A child builds a toy gripper by hand. Its slider runs between two guide plates, one behind the frame's rail and one in front. This piece joins plates and rail and sets the gap. Datum: the rail's rear face, depths toward the front.

- Rear plate: 2 to 2.05 mm thick, flat against the rail, with a slot 19.58 x 2.05 mm.
- Rail: 2 to 2.05 mm thick, with a slot 19.42 x 2.05 mm.
- Front plate: 2 to 2.05 mm thick, with a slot 15.42 x 1.96 mm. Its rear face must stop at 2.25 to 2.3 mm, so that the slider, 2 to 2.05 mm thick, runs free.
- All slots share one centre. The piece goes in from behind, by hand, with at most 50 N and without glue.
- It must hold both plates on, in dry or damp air.
- 40,000 are needed each year.

The three slots call for a stepped T, laser-cut from 2 mm plywood with the grain along its tongue. Its sheet is gauged, and must measure 2 to 2.05 mm like those of the plates and rail: a thicker key jams in the 2.05 mm slots, and one under 1.96 mm is loose across the front plate's slot.

The head is 23.5 mm long and overlaps the rear plate's slot by about 2 mm at each end. It draws that plate flat onto the rail, which stops the key. The body is 19.5 mm long: it slips through the rear plate and is gripped by its ends in the rail, with 0.08 mm of interference.

Its shoulders stand 4.3 mm from the head. With a rear plate of 2 to 2.05 mm, they stop the front plate at 2.25 to 2.3 mm, as asked.

The tongue is 15.5 mm long, so it passes the rail's slot with about 2 mm free at each end and reaches the front plate uncrushed. There it is pinched in both directions. It stands 3 mm proud, with 2 mm corner radii that lead the plate on. The body's leading corners have 0.4 mm chamfers.

The part in CadQuery (millimetres):

```python
"""Guide key. A stepped T, pushed in from behind. The origin lies under its head."""

import cadquery as cq

SHEET = 2
LEAD_IN = 0.4  # chamfer on corners that enter a slot or hole
GUIDE_PLAY = 0.3  # of the slider between front and rear plates
TONGUE_L = 15.5
TONGUE_PROUD = 3
TONGUE_R = 2
KEY_L = 19.5  # in the rear plate and the rail; the front plate seats on its shoulders
KEY_SHOULDERS = 2 * SHEET + GUIDE_PLAY  # from its head
KEY_HEAD = (23.5, 3)  # draws the rear plate flat onto the rail, which stops the key
KEY_HEAD_R = 1

key = (
    cq.Workplane("XY")
    .box(KEY_L, KEY_SHOULDERS, SHEET, centered=(True, False, True))
    .edges("|Z and >Y")
    .chamfer(LEAD_IN)
)
tongue = (
    cq.Workplane("XY")
    .box(TONGUE_L, KEY_SHOULDERS + SHEET + TONGUE_PROUD, SHEET, centered=(True, False, True))
    .edges("|Z and >Y")
    .fillet(TONGUE_R)
)
head = (
    cq.Workplane("XY", origin=(0, -KEY_HEAD[1] / 2, 0))
    .box(*KEY_HEAD, SHEET)
    .edges("|Z and <Y")
    .fillet(KEY_HEAD_R)
)

result = key.union(tongue).union(head)
```
